A sheet steel cover, 3 mm thick, closes the top of a truck's nose. Screws hold it near the front and in the middle, but its two outer wings hang free and would rattle or sag under a hand. Design the support for one wing.

The wing's edge runs along the inside of an 8 mm mild steel skirt wall, 1.5 mm away from it at the cover's top face and 2.1 mm at its underside. Taking the front end of the wall's straight run as datum, that run is 256 mm long, and the cover's underside climbs along it at about 13°. Square to the wall, the underside climbs inward at about 12°. The wing is widest in the rear half. Allow for 300 N from someone leaning on it. Dry indoor use, 120 pieces a year.

The cover only needs something to rest on, so a short bar welded to the skirt is enough. No screw is needed here.

The bar is 120 x 20 x 8 mm, cut by laser from S235 like the wall that it joins. It stands with its 20 mm side flat against the wall and its long edge parallel to the cover. The 8 mm thickness then reaches past the 2.1 mm gap and leaves 5.9 mm under the cover. The bar's top is level across, so the cover rests on its lower edge and stands 1.2 mm clear at the bar's inner side. Along a bar of this length, that line of contact is enough for 300 N.

A length of 120 mm fits the rear half of the straight run, where the wing is widest, and stays off the curve. The 20 mm height gives room for a weld along the lower edge, clear of the seat. At 300 N the bar and its weld are hardly loaded. The corners are rounded to 3 mm.

CAD program (CadQuery, mm):

```python
"""Nose ledge, drawn lying flat: x runs along the wall, y up to the cover, z through the thickness.

The origin is the middle of one 120 x 20 face, not the front end of the wall's straight run.
"""

import cadquery as cq

LEDGE = (120, 20, 8)

result = (
    cq.Workplane("XY")
    .box(*LEDGE, centered=(True, True, False))
    .edges("|Z")
    .fillet(3)
)
```
